Please design the motor pinion for the wheel drive of a small cleaning robot.

It sits on a 2 mm motor shaft whose knurl stands 0.04 mm proud in diameter. All heights count from the gear case's floor, with the motor's axis as centre. The knurl runs from 0.3 to 4.3 mm, and the shaft ends at 5 mm. The first gear is acetal: 50 teeth, module 0.6, 20° pressure angle, profile shift -0.3, teeth from 0.5 to 4.0 mm, axis 18.9 mm away.

The motor runs at 4,900 rpm and reverses often. At the current limit the wheel gets 0.4 N m through a total reduction of 56.9:1. The pinion must not slip on the shaft or wear out before the gear does. It runs in grease. 200,000 a year.

The centre distance leaves 2 × 18.9 / 0.6 - 50 = 13 teeth. An unshifted pinion of 13 would be undercut at 20°. A shift of +0.3 avoids that, thickens the roots, and matches the gear's -0.3, so the axes stay at 18.9 mm.

The load is small: 0.4 N m / 56.9 is 7 mN m, or 1.8 N at the 3.9 mm pitch radius. Wear and grip on the shaft decide the material. This is the fastest gear of the train, and a plastic one would creep and loosen on the knurl. Brass holds the press fit, runs well against acetal and cuts quickly from bar.

The bore is a plain 2 mm, reamed, and the knurl's crests bite into it. More than 2 mm of metal remains between bore and tooth roots, so pressing doesn't split it. The teeth are hobbed on that bore and so run true to the shaft.

At 4 mm long it covers the knurl and overlaps the gear's 3.5 mm face at both ends.

The model, in build123d:

```python
"""Wheel pinion. Its end toward the motor is z = 0, which lies 0.3 mm above the gear case's floor."""

import math
from build123d import *

WALL = 2
DRAFT = 1
SIDES = (-1, 1)  # the two flanks of a tooth
BUMPER_R = 160
MODULE = 0.6
SHIFT, BACKLASH = 0.3, 0.05
WHEEL_TRAIN = [(13, 50), (13, 50), (13, 50)]
PINION_FACE = 4
WHEEL_MOTOR = dict(d=24.4, length=30.8, boss=6.4, boss_h=1.7, shaft=2, knurl=0.04, reach=7, screw=3, pitch=0.5, screw_r=8.5, tab=3.6)  # size 370
SHAFT_PRESS = 0.02


def polar(r, angle, centre=(0, 0)):
    return centre[0] + r * math.cos(math.radians(angle)), centre[1] + r * math.sin(math.radians(angle))


def rect(x0, x1, y0, y1, r=0):
    with BuildSketch() as sketch:
        with Locations(((x0 + x1) / 2, (y0 + y1) / 2)):
            Rectangle(abs(x1 - x0), abs(y1 - y0))
        if r:
            fillet(sketch.vertices(), r)
    return sketch.face()


def window(width, height, middle=0, r=0, more=0):
    """A rectangle about the y axis, grown by more."""
    return rect(-width / 2 - more, width / 2 + more, middle - height / 2 - more, middle + height / 2 + more, r + more if r else 0)


def disc(d, x=0, y=0):
    with BuildSketch() as sketch:
        with Locations((x, y)):
            Circle(d / 2)
    return sketch.face()


def teeth(count, module, shift, turn=0):
    """Involute teeth of 20 degrees; with turn 0 a tooth points along +x."""
    pressure, pitch = math.radians(20), module * count / 2
    base, tip, root = pitch * math.cos(pressure), pitch + module * (1 + shift), pitch - module * (1.25 - shift)

    def half(r):
        roll = math.acos(min(base / r, 1))
        return math.degrees((math.pi / 2 + 2 * shift * math.tan(pressure) - BACKLASH / module) / count + math.tan(pressure) - pressure - math.tan(roll) + roll)

    start = base if base > root + 0.1 else root
    with BuildLine() as tooth:
        for side in SIDES:
            ThreePointArc(*(polar(r, side * half(r)) for r in (start, (start + tip) / 2, tip)))
            if start > root:
                Line(*(polar(r, side * half(start)) for r in (root, start)))
        CenterArc((0, 0), tip, -half(tip), 2 * half(tip))
        CenterArc((0, 0), root, half(start), 360 / count - 2 * half(start))
    return Face(Wire([edge.rotate(Axis.Z, turn + 360 * k / count) for k in range(count) for edge in tooth.edges()]))


def prism(outline, start, end, taper=0, on=Plane.XY, tip=0, root=0):
    """The outline at start, extruded to end and narrowing on its way by the taper. tip rounds the edges of its end; root blends it into the face that it stands on."""
    way = Vector(0, 0, math.copysign(1, end - start))
    base = Plane((0, 0, 0), z_dir=way)
    with BuildPart() as block:
        extrude(outline, abs(end - start), dir=way)
        if taper:
            draft(block.faces().sort_by(Axis.Z)[1:-1], base, taper)
        if tip:
            fillet(block.edges().group_by(Axis((0, 0, 0), way))[-1], tip)
        if root:
            extrude(window(4 * BUMPER_R, 4 * BUMPER_R), WALL, dir=-way)
            fillet(block.faces().sort_by(SortBy.AREA)[-2].inner_wires()[0].edges(), root)
            split(bisect_by=base)
    return on.location * Pos(0, 0, start) * block.solid()


def pad(outline, start, end, taper=DRAFT, on=Plane.XY, **blends):
    add(prism(outline, start, end, taper, on, **blends))


def pocket(outline, start, end, taper=DRAFT, on=Plane.XY, **blends):
    add(prism(outline, start, end, taper, on, **blends), mode=Mode.SUBTRACT)


def holes(places, d, start, end, taper=0):
    with Locations(*places):
        pocket(disc(d), start, end, taper)


def pinion_bore(motor):
    return motor["shaft"] - (0 if motor["knurl"] else SHAFT_PRESS)


train = WHEEL_TRAIN
module = MODULE
motor = WHEEL_MOTOR

with BuildPart() as gear:
    pad(teeth(train[0][0], module, SHIFT), 0, PINION_FACE, 0)
    holes([(0, 0)], pinion_bore(motor), 0, PINION_FACE)

result = gear.part
```
